An auditorium chair stands on two side frames, each with two steel posts. This piece ties the posts together near the top.

- Posts: structural steel tube, 30 mm wide fore and aft, 20 mm thick crosswise, 2 mm wall. The rear post leans back 13°, the front post leans forward 5.5°.
- The piece is centred 530 mm above the floor. There the facing flanks of the posts are 184.7 mm apart.
- A panel lies flat on one face of the posts and a moving tablet passes the other, so nothing may stand out beyond their 20 mm thickness.
- Load: a push on the chair's back, 280 N per side at 850 mm above the floor. Take its whole moment at this level, 90 N·m in the plane of the frame.
- Dry indoor use, hidden in the side.
- 4,000 a year.

The piece has to fill a tapering gap and stay flush with both posts. I use 30 × 20 mm tube with a 2 mm wall, in S355, with the 30 mm upright. That puts its depth in the plane of the load and its 20 mm flush with the posts on both faces.

Its section modulus that way is about 1,340 mm³, so 90 N·m gives 67 MPa. A solid bar would only add weight.

The ends are sawn to the posts' leans, 13° at the rear and 5.5° at the front. Since the posts spread upward, the rail is about 190 mm long along its top and 180 mm along its bottom. With the mitres right, the ends sit close on the flanks and can be welded without filling gaps. It needs no holes. The rail is powder coated with the frame after welding.

The model, in CadQuery:

```python
"""Top rail, drawn on end: z runs from the rear post to the front post, x points down, and the origin is the middle of the rear end."""

from math import cos, radians, tan
import cadquery as cq

ANCHOR_T = 10
TUBE_W, TUBE_H, TUBE_R, POST_WALL = 30, 20, 3, 2
RAKE = 13
REAR_POST = (-13, -RAKE, 587)  # x at the foot, lean, length
FRONT_POST = (32, 5.5, 640)
TOP_RAIL_Z = 530


def tube_section(wall):
    outer = cq.Sketch().rect(TUBE_W, TUBE_H).vertices().fillet(TUBE_R).reset()
    inner = (
        cq.Sketch()
        .rect(TUBE_W - 2 * wall, TUBE_H - 2 * wall)
        .vertices()
        .fillet(TUBE_R - wall)
        .reset()
    )
    return outer.face(inner, mode="s")


def tube(length, start=0, end=0, wall=POST_WALL):
    """Rectangular tube along z with mitred ends."""
    blank = (
        cq.Workplane("XY", origin=(0, 0, -TUBE_W))
        .placeSketch(tube_section(wall))
        .extrude(length + 2 * TUBE_W)
    )
    low, high = TUBE_W * tan(radians(start)), TUBE_W * tan(radians(end))
    mitres = (
        cq.Workplane("XZ")
        .polyline([
            (-TUBE_W, -low),
            (TUBE_W, low),
            (TUBE_W, length + high),
            (-TUBE_W, length - high),
        ])
        .close()
        .extrude(TUBE_H, both=True)
    )
    return blank.intersect(mitres)


def rail_ends(z):
    """x of the facing flanks of the two posts."""
    return [x + (z - ANCHOR_T) * tan(radians(lean)) + way * TUBE_W / 2 / cos(radians(lean))
            for (x, lean, _), way in ((REAR_POST, 1), (FRONT_POST, -1))]


z = TOP_RAIL_Z

rear, front = rail_ends(z)

result = tube(front - rear, -REAR_POST[1], -FRONT_POST[1])
```
